A drone's pusher motor is screwed to the end of a hollow cone whose aluminium floor is only 1.2 mm thick. Something has to back that floor from inside, so that the screws don't dish or tear it.
- Motor screws: four M4 on a 32 mm circle, entering from inside the cone; the motor's threads are 8 mm deep.
- The floor has a 14 mm hole in the middle, which must stay open.
- Inside, the floor is flat out to a radius of 30 mm, where the bend to the cone's wall begins.
- Thrust is 70 N, pressing the motor against the floor, and torque peaks at 3 N m, with vibration up to 108 Hz.
- Yearly need: 60.

At 3 N m, four screws on a 16 mm radius carry 47 N each sideways, which is little. Thrust only presses the motor's broad face against the floor. The trouble is bending: the motor and propeller overhang the floor, and their vibration works 1.2 mm of metal round four small screw heads. A stiff disc under the heads spreads that over the whole floor.

I make it 58 mm across, which stops 1 mm short of the bend so that it lies flat. It is 4 mm thick. Bending stiffness goes with the cube of thickness, so the disc is (4/1.2)³ = 37 times as stiff as the floor. An M4 x 12 screw passes 5.2 mm of metal and still has 6.8 mm of thread in the motor, without bottoming.

It is a flat outline with round holes, so it is laser-cut from 6061-T6 sheet. The four 4.5 mm holes are wider than the sheet is thick and cut cleanly. The centre hole repeats the floor's 14 mm.

CAD program (CadQuery, mm):

```python
"""Motor plate. Backs the mount's floor from inside."""

import cadquery as cq

CLEAR = {2: 2.4, 3: 3.4, 4: 4.5, 5: 5.5, 6: 6.6}
PUSHER_PCD = 32
MOTOR_PLATE_D = 58
MOTOR_PLATE_T = 4
SHAFT_HOLE = 14


result = (
    cq.Workplane("XY")
    .circle(MOTOR_PLATE_D / 2)
    .circle(SHAFT_HOLE / 2)
    .polarArray(PUSHER_PCD / 2, 0, 360, 4)
    .circle(CLEAR[4] / 2)
    .extrude(MOTOR_PLATE_T)
)
```
